Please design the floor of a drone's battery box. Datum is its centre, x to the right, y to the rear.

It hangs on six posts with M3 threads: at x ±80.5 for y -15 and 85, and in front at (80.5, -117) and (-80.5, -113.5). It also ties the landing struts together through M3 threads at (±131, ±67). The struts pass outside x ±142.

Three 1.5 mm walls stand on it with 10 mm tabs: side walls at x ±84.25, tabs at y -95, 0 and 95; the rear wall at y 117.25, tabs at x ±28. The door closes in front of y -120.

Batteries and payload weigh 251 N, and landings reach 3 g. The packs need cooling from below, and straps must pass. Light equipment wants a shelf about 130 mm wide, out to y 240 or more. Build rate: 200 a year.

The load spans 161 mm between the two lines of posts. I use 2 mm carbon plate, routed. Ten slots, 56 x 18 mm, cool the packs and pass straps. They lie along that span, so the strips between them stay whole and carry the load across.

Between door and rear wall, about 146 mm of width is left. The 251 N then gives 52 MPa, and a 3 g landing 156 MPa, against 450 MPa for the plate. The sag is about 3 mm. At 1.5 mm thickness it would be more than double.

The plate is 280 x 240 mm with 32 mm corners, which reaches the strut screws and stays inside the struts. A tongue 132 mm wide runs back to y 253 as the shelf, with 14 mm radii where it joins.

The weak place is the right front post hole: only 1.4 mm of plate remains between it and the front edge, because the post has to stand right behind the door.

CAD program (CadQuery, mm):

```python
"""Box floor."""

import cadquery as cq

CLEAR = {2.5: 2.7, 3: 3.2}
WALL = 1.5
TAB_SLOT = 12.8
TAB_PLAY = 0.3
POST_D = 6
BOX_WIDTH = 170
BOX_BACK = 118
FLOOR_X, FLOOR_Y, FLOOR_R, FLOOR_T = 280, 240, 32, 2
TONGUE_WIDTH, TONGUE_END, TONGUE_R, TONGUE_BLEND = 132, 253, 22, 14
FLOOR_VENT, FLOOR_VENT_PITCH = (56, 18), (72, 36)  # along the span between the posts
SIDE_X = (BOX_WIDTH - WALL) / 2
SIDE_TABS, END_TABS = (-95, 0, 95), (-28, 28)
BOX_POST_X = BOX_WIDTH / 2 - WALL - POST_D / 2
LATCH_POST_Y, HINGE_POST_Y, BOX_POST_Y = (POST_D - FLOOR_Y) / 2, -113.5, (-15, 85)
BOX_POSTS = [(BOX_POST_X, LATCH_POST_Y), (-BOX_POST_X, HINGE_POST_Y), *[(x, y) for y in BOX_POST_Y for x in (BOX_POST_X, -BOX_POST_X)]]
STRUT_Y = 67
FLOOR_SCREW_X = 131

tongue = (
    cq.Workplane("XY")
    .box(TONGUE_WIDTH, TONGUE_END, FLOOR_T, centered=(True, False, False))
    .edges("|Z and >Y")
    .fillet(TONGUE_R)
)

floor = (
    cq.Workplane("XY")
    .box(FLOOR_X, FLOOR_Y, FLOOR_T, centered=(True, True, False))
    .edges("|Z")
    .fillet(FLOOR_R)
    .union(tongue)
    .edges("|Z")
    .filter(lambda e: abs(e.Center().y - FLOOR_Y / 2) < 0.1 and abs(abs(e.Center().x) - TONGUE_WIDTH / 2) < 0.1)
    .fillet(TONGUE_BLEND)
)


def tab_slots(body, places, wall, rotation=0):
    return body.pushPoints(places).slot2D(TAB_SLOT, wall + TAB_PLAY, rotation).cutBlind(FLOOR_T)


floor = floor.rarray(*FLOOR_VENT_PITCH, 2, 5).slot2D(*FLOOR_VENT).cutBlind(FLOOR_T)
floor = tab_slots(floor, [(x, y) for x in (-SIDE_X, SIDE_X) for y in SIDE_TABS], WALL, 90)
floor = tab_slots(floor, [(x, BOX_BACK - WALL / 2) for x in END_TABS], WALL)
floor = (
    floor.pushPoints(BOX_POSTS + [(x, y) for x in (-FLOOR_SCREW_X, FLOOR_SCREW_X) for y in (-STRUT_Y, STRUT_Y)])
    .circle(CLEAR[3] / 2)
    .cutBlind(FLOOR_T)
)

result = floor
```
